Each side of a cart's drive gearbox needs a piece that joins it to the steel axle tube, 42 mm outside and 3 mm thick, in line with the gearbox's bore. The gearbox face has a centring recess 50 mm across and 4 deep, and four M6 threads, 13.5 mm deep, on a 72 mm circle; a 26 mm shaft turns through the middle. It carries 30 N m of drive reaction, and twenty are made a year.

What matters is that the tube stands square and central on the gearbox, although welding pulls it. The flange is therefore rough turned from S235, which welds readily, and welded to the tube. Only then are its face and spigot finished true to the tube.

The spigot is 49.95 mm across and 3.5 long, and centres in the recess. Behind it lies a flange 90 mm across and 8 thick; an M6 × 20 screw through it gets 12 mm of thread. The drive's reaction loads each screw with 30 / (4 × 0.036) = 208 N. The spigot ends 0.5 mm short of the recess's floor. With the full 4 mm, one that came out slightly long would meet the floor first and hold the flange off the gearbox face, which should set the tube square.

On the outer side a socket 42.2 mm wide and 4 deep locates the tube for welding. The 36 mm bore continues the tube's inside and leaves 5 mm round the shaft. Between tube and screw heads there are 10 mm for the weld.

CAD program (CadQuery, mm):

```python
"""Axle flange."""

import cadquery as cq

CLEAR = {3: 3.4, 4: 4.5, 5: 5.5, 6: 6.6, 8: 9, 10: 11, 12: 13.5}  # ISO 273, medium
LEAD_IN = 0.5
AXLE_TUBE_D = 42
FLANGE_PCD = 72
FLANGE_OUT, FLANGE_IN = [(49.95, 3.5), (90, 8)], [(36, 7.5), (AXLE_TUBE_D + 0.2, 4)]  # the spigot stays 0.5 off the recess's floor

(spigot_d, spigot_l), (disc_d, disc_l) = FLANGE_OUT
(bore_d, _), (seat_d, seat_l) = FLANGE_IN
smallest = cq.selectors.RadiusNthSelector(0)

disc = (
    cq.Workplane("XY", origin=(0, 0, spigot_l))
    .circle(disc_d / 2)
    .extrude(disc_l)
    .edges("%CIRCLE")
    .chamfer(LEAD_IN)
)

flange = (
    cq.Workplane("XY")
    .circle(spigot_d / 2)
    .extrude(spigot_l)
    .faces("<Z")
    .edges()
    .chamfer(LEAD_IN)
    .union(disc)
    .faces(">Z")
    .workplane()
    .cboreHole(bore_d, seat_d, seat_l)
)

# a lead-in on both ends of the bore and on the mouth of the tube's seat
flange = flange.edges("%CIRCLE").edges(smallest).chamfer(LEAD_IN)
flange = flange.faces(">Z").edges(smallest).chamfer(LEAD_IN)

flange = (
    flange.faces(">Z")
    .workplane(origin=(0, 0, 0))
    .polarArray(FLANGE_PCD / 2, 45, 360, 4)
    .hole(CLEAR[6])
)

result = flange
```
